Design the sliding element of a robot joint's dust seal. Heights are from the coupling face.

The housing's end face lies at 8 mm, from 110.8 to 116 mm in diameter, and turns past at up to 30 rpm, either way. At 5 mm a rubber rib pushes the element towards that face with a light force. A rubber band closes round its outside; the band's other half sits on a 113.6 mm seat, and the two should be level. Inside, screw heads reach out to a radius of 54 mm and up to 6.8 mm.

The element goes on when the joint is closed and no end is free, and comes off again for repairs. There is no lubrication, and it shouldn't mark the housing. 9,000 pieces a year.

Dry sliding at low force, about 0.18 m/s at the rim, suits PTFE: it needs no grease and is soft against the housing.

Height and outside follow from the neighbours: 3.0 mm, to fill the space from 5 to 8 mm, and 113.6 mm with the ring closed, level with the flange's seat. The wall is 1.5 mm, so the inside is then 110.6 mm. That clears the screw heads by about 1.3 mm and bears on almost its full width against the housing's face.

A closed ring could never get onto a joint that is already bolted up. One slit, 1 mm wide, lets it open, go round the coupling and spring back. The rubber band then draws it shut. That takes 1 mm off the circumference and so 0.3 mm off the diameter: turned to 113.6 mm, the ring would close to 113.3 mm and lie about 0.16 mm below the flange's seat all round. So it is turned to 113.9 mm outside and 110.9 mm inside, and closes to 113.6 and 110.6 mm.

It is turned from PTFE tube, parted off and slit. With a plain rectangular section there is nothing to mould, and either face can go to the housing.

The model, in FreeCAD:

```python
"""Large slide ring. z = 0 is its face on the rubber rib, 5 mm above the coupling face."""

import FreeCAD as App
import Part
from FreeCAD import Vector
from math import radians

FLANGE_RIM = 3.5
BAND = 1.2
BAND_RIB = 1.5
SLIDE_RING = 1.5
RING_SLIT = 1

r = 58
seam = 8


def slide_ring(r, seam):
    """As turned: longer round by the slit, so that it is level with the flange's seat once drawn shut."""
    outer = r - BAND + RING_SLIT / radians(360)
    high = seam - FLANGE_RIM - BAND_RIB
    return Part.makeCylinder(outer, high).cut(Part.makeCylinder(outer - SLIDE_RING, high))


ring = slide_ring(r, seam)
slit = Part.makeBox(10, RING_SLIT, seam, Vector(r - 5, -RING_SLIT / 2, 0))
ring = ring.cut(slit)  # opens to go round the tightened coupling; the band draws it shut

result = ring
Part.show(result)
```
